- Turns a robot hand about the forearm's length, 60° in all, and anchors the two actuators that move the wrist.
- Datum: wrist centre; x toward the hand is the axis of turning.
- Inner bearing: a 5 mm shoulder screw with an M4 thread, in a bridge whose face is at x = −144.3.
- Outer bearing: a steel spindle. Its 8 mm tail reaches from x = −34 back to −54 and has 3 mm cross holes along z at −39.5 and −48.5.
- Between them, two fixed bones leave a free radius of 7.6 mm. In mid-travel they lie toward +y and −y.
- Twist drive: two eyes 5 mm wide, centred at x = −131.5 ± 7.8, on one 3 mm screw at y = 3.7, z = 17.6; 45 N each.
- Wrist drive: 42 N each, push or pull, on brackets with pins at (−123, ±30, −35). Each swivels about y on a 6 × 10 mm sleeve, its base 9 mm inboard of the pin; a 9 mm washer and a lock nut sit at the sleeve's inner end.
- 50 a year, indoors.

With 7.6 mm of free radius and 0.6 mm of play, the shaft can be 14 mm thick. The wrist actuators bend it with 2 × 42 × 35 = 2940 N mm; a solid 14 mm bar has a modulus of 269 mm³, so it sees 11 MPa. PA12 carries that, and sintering forms crank, horns and shaft in one piece.

The crank is 9.4 mm thick, which leaves 0.6 mm to each actuator eye. The horns reach down to the swivels, with 6.1 mm bores 9.6 mm long, so the 10 mm sleeves keep some float. A 5 mm rib backs them against the push. The horns are relieved where the bone comes close at the ends of the travel.

The inner end takes an 8 mm long M4 insert for the shoulder screw. The outer end is reamed for the spindle's tail and its two cross pins, which pass the torque on without play.

The model, in CadQuery:

```python
"""Twist shaft."""

import math
import cadquery as cq

TWIST_RANGE = (12, 72)
PLAY = 0.6  # between printed faces that move
EASY = 0.1  # a drilled hole over the pin or shoulder that turns in it
LEAD = 0.5  # lead-in chamfer
LONG_INSERT = 8  # the length of the M4 inserts
COMPACT_ROD = 5
ALUMINIUM_SPACER_D = 6  # outer diameter
ALUMINIUM_SPACER_L = 10  # length
BRACKET_HIGH = 9
SWIVEL_FLOAT = 0.2  # at each end of a wrist bracket's sleeve
SWIVEL_SEAT = BRACKET_HIGH + SWIVEL_FLOAT  # from the pin to the printed face
SWIVEL_BORE, SWIVEL_LONG = ALUMINIUM_SPACER_D + EASY, ALUMINIUM_SPACER_L - 2 * SWIVEL_FLOAT  # the bore behind that face
FOREARM = 236  # from the elbow to the wrist's centre
RADIUS_BONE = [(11, -5, 19, 11), (40, -0.5, 16.5, 11), (70, 6.5, 14, 10.8), (100, 14, 11.5, 10.3), (135, 16.5, 9, 10), (170, 15.5, 7.5, 9.2), (204, 13.2, 7.6, 7.6)]  # x, y, z from the elbow, and radius
SHAFT, SHAFT_FROM, SHAFT_TO = 14, -144, -34
CRANK_X, CRANK_R, CRANK_ANGLE, TWIST_PITCH = -131.5, 18, 78, 15.6
HORN_EYE, HORN_THICK, HORN_ROOT = (-123, 30, -35), 10, (5, -18)
SPINDLE_TAIL = 8
TAIL_DEPTH = 25
SHAFT_PINS = (-39.5, -48.5)
SCREW_PIN_HOLE = 3.2  # for the M3 screws through the compact actuators' eyes
SWIVEL_FACE = HORN_EYE[1] - SWIVEL_SEAT  # y of the horns' outer faces


def polar(r, angle, centre=(0, 0)):
    return centre[0] + r * math.cos(math.radians(angle)), centre[1] + r * math.sin(math.radians(angle))


def bearing(a, b):
    return math.degrees(math.atan2(b[1] - a[1], b[0] - a[0]))


CRANK_PIN = polar(CRANK_R, CRANK_ANGLE)


def bore(at, way, d, depth, lead=0):
    """The tool for a hole from at along way."""
    tool = cq.Workplane(cq.Plane(at, normal=way)).circle(d / 2).extrude(depth)
    if lead:
        tool = tool.union(cq.Workplane(obj=cq.Solid.makeCone(d / 2 + lead, d / 2, lead, cq.Vector(at), cq.Vector(way))))
    return tool


def web(plane, a, ra, b, rb):
    """Two circles and what lies between their tangents."""
    along, spread = bearing(a, b), math.degrees(math.acos((ra - rb) / math.dist(a, b)))
    start = polar(ra, along - spread, a)
    return (
        plane.moveTo(*start)
        .lineTo(*polar(rb, along - spread, b))
        .threePointArc(polar(rb, along, b), polar(rb, along + spread, b))
        .lineTo(*polar(ra, along + spread, a))
        .threePointArc(polar(ra, along + 180, a), start)
        .close()
    )


def bone(rows, wall=0):
    sections = [cq.Workplane("YZ", origin=(x, y, z)).circle(r - wall).val() for x, y, z, r in rows]
    return cq.Workplane(obj=cq.Solid.makeLoft(sections))


inner = TWIST_PITCH / 2 - COMPACT_ROD / 2 - PLAY
x, _, z = HORN_EYE
half, notch = HORN_THICK / 2, SWIVEL_FACE - SWIVEL_LONG

crank = web(cq.Workplane("YZ", origin=(CRANK_X, 0, 0)), (0, 0), 6, CRANK_PIN, 4).extrude(inner, both=True)

# the anchors of the wrist actuators, with their nuts between them
side = [(HORN_ROOT[0], 0), HORN_ROOT, (SWIVEL_FACE, z + half), (SWIVEL_FACE, z - half), (notch, z - half), (notch, z + half)]
horns = (
    cq.Workplane("YZ", origin=(x, 0, 0))
    .polyline(side + [(-y, high) for y, high in side[::-1]])
    .close()
    .extrude(half, both=True)
    .edges("|X")
    .edges(cq.selectors.BoxSelector((x - 1, -6, HORN_ROOT[1] - 1), (x + 1, 6, HORN_ROOT[1] + 1)))
    .fillet(5)
)

# rib against the actuators' push
rib = (
    cq.Workplane("XZ")
    .polyline([(x, z + half), (x + half, z + half), (x + 34, -5), (x, -5)])
    .close()
    .extrude(2.5, both=True)
)

shaft = crank.union(horns).union(rib)
for limit in TWIST_RANGE:  # relief for the radius at each end of the travel
    shaft = shaft.cut(bone(RADIUS_BONE, -2 * PLAY).translate((-FOREARM, 0, 0)).rotate((0, 0, 0), (1, 0, 0), -limit))

shaft = shaft.union(
    cq.Workplane("YZ", origin=(SHAFT_FROM, 0, 0))
    .circle(SHAFT / 2)
    .extrude(SHAFT_TO - SHAFT_FROM)
    .edges("%CIRCLE")
    .chamfer(LEAD)
)

shaft = shaft.cut(bore((CRANK_X - 10, *CRANK_PIN), (1, 0, 0), SCREW_PIN_HOLE, 20))
for s in (1, -1):
    shaft = shaft.cut(bore((x, s * SWIVEL_FACE, z), (0, -s, 0), SWIVEL_BORE, SWIVEL_LONG, LEAD))
shaft = shaft.cut(bore((SHAFT_FROM, 0, 0), (1, 0, 0), 4 + 1, LONG_INSERT + 1.2, 0.3))
shaft = shaft.cut(bore((SHAFT_TO, 0, 0), (-1, 0, 0), SPINDLE_TAIL, TAIL_DEPTH, LEAD))
for pin_x in SHAFT_PINS:
    shaft = shaft.cut(bore((pin_x, 0, SHAFT / 2), (0, 0, -1), 3, SHAFT))

result = shaft
```
